This lever links the lift adjuster of a balanced arm to the inner end of its spring. Two work as a pair, one on each side of the arm's middle plane. Both ends turn on hardened 6 mm pins, 88 mm apart; that distance shapes the lift curve, so hold it.

Parts between the pair fill the first 3 mm from the middle plane. At the spring's end the next lever starts at 10 mm. The pair pulls with 1.63 kN at worst, always in tension, and rocks under load at every lift, a few hundred times a shift. Friction here is felt at the wearer's wrist. The wearer carries the arm, so keep it light. Eighty a year.

A straight pull between two pins asks for no more than a flat bar with two eyes. It is laser-cut from 6 mm plate, 14 mm wide with round ends, and both eyes are reamed in one set-up to hold the 88 mm.

For low friction under load, each eye takes a drawn needle bush, 6 × 10 × 6 mm. The seats are 9.97 mm, so the bushes press in. A plate 6 mm thick covers the bush's whole length, and leaves 1 mm to the neighbouring lever for a shim.

Each lever carries half the pull, 815 N. The weakest section is beside an eye: (14 − 9.97) × 6 = 24 mm², which gives 34 MPa. 7075 keeps a wide margin for the notch at the eye and for fatigue, without the weight of steel. The lever is the same on both faces but for the chamfers, so one piece serves both sides.

The model, in CadQuery:

```python
"""Lever z. z = 0 is its inner face, 3 mm from the arm's middle plane, and z points outward."""

import cadquery as cq

PRESS = 0.03
LEVER_Z = 88
LEVER_W = 14
LEVER_T = 6
NEEDLE_D = 10

length = LEVER_Z
end_bore = NEEDLE_D - PRESS
lead = 0.3

result = (
    cq.Workplane("XY")
    .center(length / 2, 0)
    .slot2D(length + LEVER_W, LEVER_W)
    .extrude(LEVER_T)
    .faces(">Z")
    .workplane(origin=(0, 0, LEVER_T))
    .pushPoints([(0, 0), (length, 0)])
    .cskHole(end_bore, end_bore + 2 * lead, 90)
)
```
